A prosthetic thumb has a narrow metal frame under a soft skin, and needs a firm, thumb-shaped body between them. Measure from the outer joint, x toward the tip and y toward the pad. The frame's flanks are 15 mm apart; a post with an M2 thread ends at x −22.5, y 10.3. Behind the post the frame's spine, 5.6 mm wide, climbs to y 14.2 at x −44, and two links, 6 mm apart, move beside it; the body must clear them. The skin is a silicone sleeve 1.2 mm thick, whose outside should measure 27 by 26 mm at x −40 and 24 by 22 mm at x −17, the larger size along y, with its middle at y 2.6 and y 1.1. It brings three rubber studs with 3 mm necks at x −35.5, one on the back and one on each side. Behind x −40 a stretchy gaiter grips the body with its cuff and must not creep off as the thumb moves. The space runs from x −46 to −15. Up to 49 N may press on it from any side. Sweat is kept out by the skin. One per hand, 1,000 hands a year.

A closed tube resists squeezing with little material, so the shell is a tapered ring of PA6-GF30 with a 1.2 mm wall, 27 mm long. It is injection moulded along its axis and gated at the wide rim. The taper is a little steeper than the sleeve's. That serves as draft, and it stretches the sleeve's mouth so that it sits tight.

Three ribs inside carry a press on the pad side or the flanks to the frame; a press on the back pulls on the screw instead. Two bear on its flanks, at the front rim with a slight squeeze of 0.05 mm, which their draft uses up within 4.4 mm; together with the screw this keeps the shell from rattling. The third is broader, rests on the post and takes the single countersunk M2 screw. The wall slopes by 8° there, from y 12.7 over the screw's middle to y 12.4 at the head's front edge, so the countersink starts at y 12.35 and the whole head lies below the skin. At y 12.9 its front edge would stand 0.5 mm out of the wall, into the 1.2 mm skin. Under the cone 0.8 mm of plastic is left.

A bead round the rear rim, 1.2 mm long and 0.7 mm high, keeps the gaiter's cuff from sliding off. Three 3 mm holes take the sleeve's studs, which button in from outside. They and the screw's hole are drilled in a jig, because they lie across the direction in which the mould opens.

The part in FreeCAD (millimetres):

```python
"""Thumb shell."""

import math

import FreeCAD as App
import Part
from FreeCAD import Vector

DRAFT = 1.5
SLOPE = math.tan(math.radians(DRAFT))
FRAME_W = 15
SEAM_X = -40  # where the sleeve meets the gaiter
SHELL_ENDS, SHELL_SCREW_X, SHELL_T, SLEEVE_T = (-44, -17), -22.5, 1.2, 1.2
SHELL_BEAD = (1.2, 0.7)
STUD_X = -35.5
STUD_D = 3
THUMB_ROWS = [(SEAM_X, 2.6, 13.6, 13, 2.7), (-17, 1.1, 12.1, 11.2, 2.7)]  # x, y, high, half, full


def arch(half, high, full, count):
    """Evenly spaced points over half an oval; full is 2 for an ellipse and 6 for nearly square."""
    turns = [k * math.pi / 400 for k in range(401)]
    rise = [math.sin(t) ** (2 / full) if 0 < k < 400 else 0 for k, t in enumerate(turns)]
    fine = [Vector(half * math.copysign(abs(math.cos(t)) ** (2 / full), math.cos(t)), high * r, 0) for t, r in zip(turns, rise)]
    run = [0]
    for a, b in zip(fine, fine[1:]):
        run.append(run[-1] + (b - a).Length)
    points = [fine[0]]
    for k in range(1, count):
        s = run[-1] * k / count
        i = sum(r <= s for r in run) - 1
        points.append(fine[i] + (fine[i + 1] - fine[i]) * ((s - run[i]) / (run[i + 1] - run[i])))
    return [*points, fine[-1]]


def spline(points, start, end):
    """A cubic through the points at parameters 0, 1, 2..., with the given derivatives at its ends."""
    last = len(points) - 1
    poles = [points[0], points[0] + start * (1 / 3), *points[1:-1], points[-1] - end * (1 / 3), points[-1]]
    # solve for the inner poles by relaxation, which converges fast
    for _ in range(40):
        for k in range(1, last):
            before = 1 / 4 if k == 1 else 1 / 6
            after = 1 / 4 if k == last - 1 else 1 / 6
            poles[k + 1] = (points[k] - poles[k] * before - poles[k + 2] * after) * (1 / (1 - before - after))
    curve = Part.BSplineCurve()
    curve.buildFromPolesMultsKnots(poles, [4] + [1] * (last - 1) + [4], [float(k) for k in range(last + 1)], False, 3)
    return curve.toShape()


def thumb_section(x, y, high, half, full, inset=0):
    """Two arches that meet, each leaning by DRAFT at its ends for the sleeve's mould, not for this part's."""
    points = arch(high - inset, half - inset, full, 8)
    step = (points[1] - points[0]).Length
    edges = []
    for side in (1, -1):
        start, end = [Vector(0, -SLOPE, way) * (side * step) for way in (1, -1)]
        edges.append(spline([Vector(x, y + side * p.x, side * p.y) for p in points], start, end))
    return Part.Wire(edges)


SHELL_POST_Y = 10.3  # the frame's post under the shell's screw


def between(a, b, share):
    return [u + (v - u) * share for u, v in zip(a, b)]


def thumb_shell_form(inset, past=0, ends=SHELL_ENDS):
    """The shell tapers a little faster than the sleeve, which gives it a draft and stretches the sleeve's mouth."""
    rows = [between(*THUMB_ROWS, (x - SEAM_X) / (SHELL_ENDS[1] - SEAM_X)) for x in (ends[0] - past, ends[1] + past)]
    return Part.makeLoft([thumb_section(*row, SLEEVE_T + inset + (row[0] - SHELL_SCREW_X) * 0.012) for row in rows], True, False)


def shell_bead():
    """The bead on the shell's rim."""
    return thumb_shell_form(-SHELL_BEAD[1], 0, (SHELL_ENDS[0], SHELL_ENDS[0] + SHELL_BEAD[0]))


def prism(points, along):
    return Part.Face(Part.makePolygon([*points, points[0]])).extrude(along)


def thumb_shell_moulding():
    """Hard tube under the sleeve: two ribs bear on the frame's sides, one screw holds it, and a bead keeps the gaiter's cuff."""
    x0, x1 = SHELL_ENDS
    form = thumb_shell_form(0.6, 1)
    ribs = []
    for turn, seat, half in ((0, SHELL_POST_Y, 2.6), (90, FRAME_W / 2 - 0.05, 0.65), (-90, FRAME_W / 2 - 0.05, 0.65)):
        x = x0 + 3
        profile = [(x1, seat), (SHELL_SCREW_X - 5, seat + 0.12), (x, 15.5), (x, 16), (x1, 16)]
        rib = prism([Vector(px, py, -3) for px, py in profile], Vector(0, 0, 6))
        thin = half - (x1 - x) * 0.012
        plan = [(x1, -half), (x1, half), (x, thin), (x, -thin)]
        rib = rib.common(prism([Vector(px, 0, pz) for px, pz in plan], Vector(0, 20, 0)))
        ribs.append(rib.rotated(Vector(0, 0, 0), Vector(1, 0, 0), turn).common(form))
    shell = thumb_shell_form(0).fuse(shell_bead()).removeSplitter()
    shell = shell.cut(thumb_shell_form(SHELL_T, 1))
    return shell.multiFuse(ribs).removeSplitter()


def stud_places():
    """Inside the shell's back and its two sides; each place has its outward direction."""
    x, y, high, half, _ = between(*THUMB_ROWS, (STUD_X - SEAM_X) / (SHELL_ENDS[1] - SEAM_X))
    places = [(Vector(x, y - high, 0), Vector(0, -1, 0)), *((Vector(x, y, side * half), Vector(0, 0, side)) for side in (1, -1))]
    return [(origin - normal * (SLEEVE_T + SHELL_T), normal) for origin, normal in places]


shell = thumb_shell_moulding()

head = Vector(SHELL_SCREW_X, SHELL_POST_Y + 2.05, 0)  # sinks the head's front edge too, where the wall is lowest
up, down = Vector(0, 1, 0), Vector(0, -1, 0)
screw = Part.makeCylinder(1.1, 4, head, down).multiFuse([
    Part.makeCone(2.25, 0, 2.25, head, down),
    Part.makeCylinder(2.25, 4, head, up),
])
shell = shell.cut(screw)

for origin, normal in stud_places():
    shell = shell.cut(Part.makeCylinder(STUD_D / 2, 4, origin - normal * 2, normal))

result = shell
Part.show(result)
```
